This is the outboard side wall of a track frame on a 1,000 kg tracked carrier; 600 are needed a year, for work in mud. With x from the machine's middle and z from the floor, it holds five fixed 20 mm wheel axles at z 110, from x -392 at 216 mm pitch, a 20 mm idler axle at z 238 that must slide between x 489 and 564 and stop there, and at x -514, z 223 a bearing housing 84 mm across, with 0.5 mm of radial float and four M8 bolts on a 104 mm circle. Two 50 mm square tubes butt against it at x -284 and 364, z 193, a cover meets its top edge at z 234, the belt's inner face runs at z 34, z 331 and round the idler at x 642, and the track pulls with up to 5.4 kN.

The wall is a flat profile with many accurate holes, so I laser cut it from 6 mm S355, which welds well to the tubes and cover. At the narrowest section between wheels, about 114 x 6 mm net, the 5.4 kN pull gives 8 MPa directly. The idler's axle lies about 64 mm above the middle of that section, so bending adds about 22 MPa. The sum, 30 MPa, is still under a tenth of the steel's yield strength. The thickness is there for sideways stiffness and welding.

The axle holes are 20.4 mm. The idler's slot is 95 mm long, so its ends are the stops. A top edge at z 234 would cut through that slot, so the plate climbs at 45 degrees to z 290 and leaves about 42 mm of metal above most of it.

The housing passes through an 85 mm hole, which gives the float. Four 10.5 mm holes round it centre M8 weld nuts. The lower edge dips under each axle and rises between them, which opens the gap over the belt from about 50 to 72 mm. Four 14 mm holes let a hose reach inside.

CAD program (FreeCAD, mm):

```python
"""Outer plate, drawn lying flat: x runs from the machine's middle, y is the height above the floor, and z is the thickness."""

import math
import FreeCAD as App
import Part
from FreeCAD import Vector

NUT_HOLE = {5: 7, 6: 8, 8: 10.5, 10: 12.5}
BELT_T = 14
GRIP_H = 20
BELT_GIVE = 1  # under a road wheel
WHEEL_D, WHEEL_COUNT, WHEEL_PITCH, FIRST_WHEEL_X = 154, 5, 216, -392
WHEEL_X = [FIRST_WHEEL_X + k * WHEEL_PITCH for k in range(WHEEL_COUNT)]
WHEEL_Z = GRIP_H + BELT_T - BELT_GIVE + WHEEL_D / 2
SPROCKET_X = -514
SPROCKET_Z = 223
SPROCKET_ROOT_D = 216
TOP_RUN_Z = SPROCKET_Z + SPROCKET_ROOT_D / 2
IDLER_X = 549
IDLER_D = 186
IDLER_Z = TOP_RUN_Z - IDLER_D / 2
PLATE_T = 6
PLATE_TOP, NOSE_FOOT_X, RAMP_X, RAMP_H = 234, -402, 405, 56
PLATE_END_X, NOTCH_L, NOTCH_H, END_LOW_Z, HEEL = 592, 26, 24, 212, (526, 106)
LOBE_Z, SCALLOP_Z, SCALLOP_R, END_LOBE_R = 78, 112, 120, 50
OUTER_NOSE_R = 68
WASH_HOLE_D, WASH_HOLE_Z = 14, 140
CUT_PLAY = 0.4  # of a laser-cut hole round what passes through it
AXLE_D = 20
TENSION_RANGE = [-60, 15]  # right back, the horns of a new track lift over idler, plate end and last road wheel; forward as it stretches
FLANGE_FLOAT = 0.5
FLANGE_CUP_D = 84
FLANGE_BOLT = 8
FLANGE_BOLTS = 4
FLANGE_PCD = 104


def corner_arc(before, point, after, r):
    """The arc of radius r that rounds the corner at point."""
    u, v = (before - point).normalize(), (after - point).normalize()
    half = u.getAngle(v) / 2
    reach = r / math.tan(half)
    middle = point + (u + v).normalize() * (r / math.sin(half) - r)
    return Part.Arc(point + u * reach, middle, point + v * reach).toShape()


def touch_angle(a, ra, b, rb):
    """Going anticlockwise from circle a to circle b: the direction of the outward normal of their common tangent."""
    return math.atan2(b[1] - a[1], b[0] - a[0]) - math.acos((ra - rb) / math.dist(a, b))


def polar(centre, r, angle):
    return Vector(centre[0] + r * math.cos(angle), centre[1] + r * math.sin(angle), 0)


def plate_outline(nose_r):
    nose, foot = (SPROCKET_X, SPROCKET_Z), (NOSE_FOOT_X, PLATE_TOP)
    lobes = [(x, LOBE_Z) for x in WHEEL_X]
    scallops = [(x + WHEEL_PITCH / 2, SCALLOP_Z) for x in WHEEL_X[:-1]]
    high = PLATE_TOP + RAMP_H
    tail = [(PLATE_END_X, END_LOW_Z), (PLATE_END_X, high - NOTCH_H), (PLATE_END_X - NOTCH_L, high - NOTCH_H), (PLATE_END_X - NOTCH_L, high), (RAMP_X + RAMP_H, high), (RAMP_X, PLATE_TOP), foot]

    radii = {p: SCALLOP_R for p in sorted(lobes + scallops)}
    radii.update({p: END_LOBE_R for p in (lobes[0], lobes[-1], HEEL)})
    radii.update({p: PLATE_T for p in tail})

    low_angle = touch_angle(nose, nose_r, lobes[0], 0)
    top_angle = touch_angle(foot, 0, nose, nose_r)
    start, end = polar(nose, nose_r, low_angle), polar(nose, nose_r, top_angle)
    points = [start] + [Vector(*p, 0) for p in radii] + [end]

    edges = []
    at = start
    for before, point, after, r in zip(points, points[1:], points[2:], radii.values()):
        arc = corner_arc(before, point, after, r)
        edges += [Part.LineSegment(at, arc.Vertexes[0].Point).toShape(), arc]
        at = arc.Vertexes[-1].Point
    edges.append(Part.LineSegment(at, end).toShape())
    edges.append(Part.Arc(end, polar(nose, nose_r, (low_angle + top_angle) / 2), start).toShape())
    return Part.Face(Part.Wire(edges))


def slot(centre, length, width):
    x, y, r = length / 2 - width / 2, width / 2, width / 2
    c = Vector(*centre, 0)
    wire = Part.Wire([
        Part.LineSegment(c + Vector(-x, -y, 0), c + Vector(x, -y, 0)).toShape(),
        Part.Arc(c + Vector(x, -y, 0), c + Vector(x + r, 0, 0), c + Vector(x, y, 0)).toShape(),
        Part.LineSegment(c + Vector(x, y, 0), c + Vector(-x, y, 0)).toShape(),
        Part.Arc(c + Vector(-x, y, 0), c + Vector(-x - r, 0, 0), c + Vector(-x, -y, 0)).toShape(),
    ])
    return Part.Face(wire).extrude(Vector(0, 0, PLATE_T))


def hole(point, r):
    return Part.makeCylinder(r, PLATE_T, point)


plate = plate_outline(OUTER_NOSE_R).extrude(Vector(0, 0, PLATE_T))

holes = [hole(Vector(x, WHEEL_Z, 0), (AXLE_D + CUT_PLAY) / 2) for x in WHEEL_X]
# the slot's ends stop the idler
holes.append(slot((IDLER_X + sum(TENSION_RANGE) / 2, IDLER_Z), TENSION_RANGE[1] - TENSION_RANGE[0] + AXLE_D, AXLE_D + CUT_PLAY))

sprocket = (SPROCKET_X, SPROCKET_Z)
holes.append(hole(Vector(*sprocket, 0), FLANGE_CUP_D / 2 + FLANGE_FLOAT))
for k in range(FLANGE_BOLTS):
    holes.append(hole(polar(sprocket, FLANGE_PCD / 2, 2 * math.pi * k / FLANGE_BOLTS), NUT_HOLE[FLANGE_BOLT] / 2))

holes += [hole(Vector(x + WHEEL_PITCH / 2, WASH_HOLE_Z, 0), WASH_HOLE_D / 2) for x in WHEEL_X[:-1]]

result = plate.cut(holes)
Part.show(result)
```
